This upright shaft carries one steered wheel of an indoor robot, turns it, and lets its cable through. Heights run up from the face on which the wheel's carrier bears.

- Carrier: round recess 48 mm wide and 2 mm deep; four M5 screws from below at ±13.5 mm both ways.
- Fixed housing: starts at 8 mm.
- Two taper bearings 25 x 47 x 15, at 7.25 to 22.25 and 24 to 39 mm, with a spacer between.
- Gear: 22 mm bore, 39 to 52 mm, with a 6 x 6 x 12 key. Above it a 2 mm washer and a KM4 nut (M20 x 1, 6 mm high) clamp gear and bearings.
- Cable with an 11 mm plug, passed through from end to end. A bush of 12 mm outside diameter lines the top; the cable bends away at 84 mm.
- Loads: 15 N m of steering torque; a sill gives 2 kN upward and 1.1 kN sideways, 77.5 mm below the datum.
- 1,600 a year.

The plug fixes the bore at 12 mm, and the bearings fix 25 mm outside. That tube is enough: at the lower bearing's shoulder the sill bends it with 1.1 kN x 85 mm = 93 N m, and 93,000 / 1,452 mm³ is 64 MPa, plus 5 from the upward load. C45 carries that easily and also gives a good thread and key seat.

Bearing seat, gear seat and thread are turned in one chucking, so that the gear runs true. Diameters step down from 25 to 22 to 20 mm, and everything goes on from the top. The gear seat ends 0.5 mm below the gear's top, so the nut clamps the stack and not the shaft. A relief of 18.4 mm lets the thread run out.

The flange is 47.9 mm wide and 6 mm thick, which gives the M5 screws more than one diameter of thread and stays 2 mm under the housing. The bore's lower mouth has a 4 mm radius, for the cable bends there.

The model, in OpenSCAD:

```openscad
// Steering shaft. z = 0 is the floor; the face on the carrier, where the brief's heights start, is at z = 140.

$fn = 96;
eps = 0.01;

SLIP = 0.05;
K5 = 0.005;
CARRIER_TOP = 142;
SEAT_DEEP = 2;
SHAFT_FLANGE_R = 24;
SHAFT_BOLT = 13.5;
SHAFT_TOP = 202;
SHAFT_BORE_R = 6;
SHAFT_MOUTH_R = 4;
SHAFT_THREAD = 20;
SHAFT_RELIEF = [18.4, 2];  // M20 x 1 for a KM4 nut; the relief's diameter and width
BEARING_W = 15;
CLIP_TOP = 164;
CLIP_T = 1.75;
GEAR_Z = 180;
GEAR_W = 12;
KEY_W = 6;  // DIN 6885 for a 22 shaft
KEY_L = 12;
KEY_SEAT = 7.5;
GEAR_BORE_R = 11;

HUB_Z = GEAR_Z - 1;
KEY_Z = GEAR_Z - 0.2;
SHAFT_SHOULDER = GEAR_Z + GEAR_W - 0.5;

// Points on an arc about c, from angle a to angle b.
function arc(c, r, a, b, n = 24) =
    [for (i = [0:n]) c + r * [cos(a + (b - a) * i / n), sin(a + (b - a) * i / n)]];

// Flange, seat for two 32005 bearings, gear seat and thread; the bore passes the wheel cable's plug.
module steering_shaft_blank() {
    r = SHAFT_FLANGE_R - SLIP;
    foot = CARRIER_TOP - SEAT_DEEP;
    gear = GEAR_BORE_R - 0.01;
    neck = SHAFT_SHOULDER;
    top = SHAFT_TOP;
    shoulder = CLIP_TOP - CLIP_T - BEARING_W;
    crest = SHAFT_THREAD / 2;
    root = SHAFT_RELIEF[0] / 2;
    run_out = neck + SHAFT_RELIEF[1];

    rotate_extrude()
        polygon(concat(
            arc([SHAFT_BORE_R + SHAFT_MOUTH_R, foot + SHAFT_MOUTH_R], SHAFT_MOUTH_R, 180, 270),
            [[r - 0.5, foot], [r, foot + 0.5], [r, foot + 6]],
            arc([15 + 1, foot + 6 + 1], 1, 270, 180),
            [
                [15, shoulder],
                [12.5 + K5, shoulder],
                [12.5 + K5, HUB_Z - 1],
                [12, HUB_Z - 0.5],
                [gear, HUB_Z - 0.5],
                [gear, neck - 0.5],
                [gear - 0.5, neck],
                [root, neck],
                [root, run_out],
                [crest, run_out],
                [crest, top - 1],
                [crest - 1, top],
                [SHAFT_BORE_R + 0.5, top],
                [SHAFT_BORE_R, top - 0.5]
            ]
        ));
}

// Round-ended keyway, open towards +x.
module keyway() {
    hull()
        for (z = [KEY_Z + KEY_W / 2, KEY_Z + KEY_L])
            translate([KEY_SEAT, 0, z])
                rotate([0, 90, 0])
                    cylinder(d = KEY_W, h = KEY_W);
}

difference() {
    steering_shaft_blank();
    keyway();
    for (x = [-SHAFT_BOLT, SHAFT_BOLT], y = [-SHAFT_BOLT, SHAFT_BOLT])
        translate([x, y, -eps])
            cylinder(r = 2.5, h = SHAFT_TOP + 2 * eps);  // M5
}
```
